Two parallel rods carry the tool plate of a pneumatic slide, and each runs at up to 500 mm/s in two lined bushes of 16 mm bore whose centres are 69.4 mm apart. Taking the tool plate's back face as datum, the rod enters a 16 H7 seat 2.5 mm deep and is pulled in by an M8 × 16 screw, tightened to 12 N m, that spends 3 mm of its length in the plate; a tie plate 14 mm thick clamps round the rod from 219 mm back, and a head plate never comes closer than 22 mm. At full reach the rod carries 25 N at the tool face, 129.8 mm ahead of the front bush's centre, where it may bend by 0.1 mm, and a stop can pull it lengthwise with 502 N; 2,400 are needed a year.

Stiffness sets the diameter. The bend is 25 × 129.8² × 199.2 / (3 × 210,000 × I): 0.13 mm for a 12 mm rod, 0.04 mm for 16 mm.

C45 bar is sold ground and hard chromed to 16 f7, which is the running fit that the bushes want. That surface stays as bought, and only the ends are worked.

The length is 2.5 + 219 + 14 mm, plus 0.5 mm so that only half of the end chamfer lies inside the clamp: 236 mm.

The front end is faced square and tapped M8, 16 mm deep, for the 13 mm of screw that reaches it. Two flats, 14 mm apart and 8 mm long, start right behind the plate. A spanner holds the rod there while the screw is tightened, and the flats stay 14 mm short of the head plate. The rear end has a 1 mm chamfer, and no thread, since the tie plate clamps on the plain bar.

The model, in build123d:

```python
"""Guide rod. Its front end is at z = 0, 2.5 mm ahead of the tool plate's back face, and it runs back toward -Z."""

from math import radians, tan
from build123d import *

SIDES = (-1, 1)
M8 = (8, 1.25, 6.8)
DRILL_POINT = 140
RUN_OUT = 3  # pitches that a blind hole is drilled past its thread
LEAD_IN = 0.4
GUIDE_D, GUIDE_L = 16, 236
GUIDE_PLAY = 0.03
GUIDE_CHAMFER, GUIDE_THREAD = 1, 16
GUIDE_FLATS, GUIDE_FLATS_L = 14, 8  # spanner flats just behind the tool plate
GUIDE_SEAT_DEPTH = 2.5  # how far the rod enters the tool plate
DOWNWARD = (Align.CENTER, Align.CENTER, Align.MAX)


def point_length(d):
    return d / 2 / tan(radians(DRILL_POINT / 2))


def drilled_depth(thread, depth):
    return depth + RUN_OUT * thread[1]


def lead_in(d, size=LEAD_IN):
    """Chamfers the mouth of a hole at each current location."""
    Cone(d / 2, d / 2 + size, size, align=DOWNWARD, mode=Mode.SUBTRACT)


def bored(d, depth):
    Cylinder(d / 2, depth, align=DOWNWARD, mode=Mode.SUBTRACT)


def drilled(d, depth):
    bored(d, depth)
    with Locations((0, 0, -depth)):
        Cone(0, d / 2, point_length(d), align=DOWNWARD, mode=Mode.SUBTRACT)


def tapped(thread, depth):
    drilled(thread[2], drilled_depth(thread, depth))
    bored(thread[0], depth)


def spanner_flats(across, d, top, length):
    with Locations(*[(s * (across + d) / 2, 0, top) for s in SIDES]):
        Box(d, d, length, align=DOWNWARD, mode=Mode.SUBTRACT)


with BuildPart() as rod:
    Cylinder((GUIDE_D - GUIDE_PLAY) / 2, GUIDE_L, align=DOWNWARD)
    chamfer(rod.edges().sort_by(Axis.Z)[0], GUIDE_CHAMFER)
    chamfer(rod.edges().sort_by(Axis.Z)[-1], LEAD_IN)
    tapped(M8, GUIDE_THREAD)
    lead_in(M8[0])
    spanner_flats(GUIDE_FLATS, GUIDE_D, -GUIDE_SEAT_DEPTH, GUIDE_FLATS_L)

result = rod.part
```
